This wall closes the end of a long open tank. Both ends use it, 40 a year, and one part should fit either. Take the top of the tank's floor as height zero. The long walls are PP, 19.05 mm thick, with inner faces 762 mm apart. The front one stops at the end wall's inner face, and the end wall covers its end. The rear one runs on past, and the end wall butts against its inner face. These corners are fused on a hot plate. The rim's underside lies at 800.1 mm. At one end a trough floor 12.7 mm thick, its top at 596.9 mm, is welded to the inner face.

At rest, water stands up to 749 mm deep, 7.3 kPa at the floor, at 15 to 60 °C with dilute acids and caustic. Operators brush past the outside corners.

Three edges are welded and the rim holds the fourth, so this is a plate under water pressure. PP suits the chemicals and fuses to the long walls.

Its width once fused is 762 + 19.05 = 781.05 mm, enough to cover the front wall's end and stop at the rear wall. The hot plate melts away a millimetre or two at the rear edge, so a blank of just that width would bring the long walls that much too close. I therefore make the blank 2 mm wider there, 783.05 mm in all. A trial joint in the same sheet comes before the blanks are cut, and the allowance is then set to what it loses. The height is 800.1 mm, from floor to rim.

I choose 19.05 mm sheet, equal to the long walls, so that the fused corners match. At mid-height a strip held at both sides sees 3.7 kPa × (0.762 m)² / 12, or 179 N·m per metre, which is 3 MPa.

The outside corner at the front is rounded to 6 mm, since people brush past it. The rest is a plain rectangle, so the wall can be turned upside down to put the rounded corner at the front of the other end. It is routed from sheet, which gives straight, square edges for the hot plate.

The model, in FreeCAD:

```python
"""End wall."""

import FreeCAD as App
import Part
from FreeCAD import Vector

IN = 25.4
HEIGHT = 33 * IN
INSIDE_W = 30 * IN
PLATE = 0.75 * IN  # base, walls and rim
CORNER_R = 6
RIM_Z = HEIGHT - PLATE
WALL_H = RIM_Z - PLATE
END_WALL_W = INSIDE_W + PLATE  # the rear wall runs through both corners
MELT = 2  # lost from the rear edge on the hot plate; set it to what a trial joint loses


def panel(length, height, thickness):
    """A plain rectangle of sheet, lying flat, with the middle of its lower edge at the origin."""
    return Part.makeBox(length, height, thickness, Vector(-length / 2, 0, 0))


wall = panel(END_WALL_W + MELT, WALL_H, PLATE)
wall.translate(Vector(-MELT / 2, 0, 0))  # so that all the extra lies at the rear edge
corner = [
    e for e in wall.Edges
    if abs(e.CenterOfMass.x - END_WALL_W / 2) < 1e-4 and abs(e.CenterOfMass.z - PLATE) < 1e-4
]
wall = wall.makeFillet(CORNER_R, corner)

result = wall
Part.show(result)
```
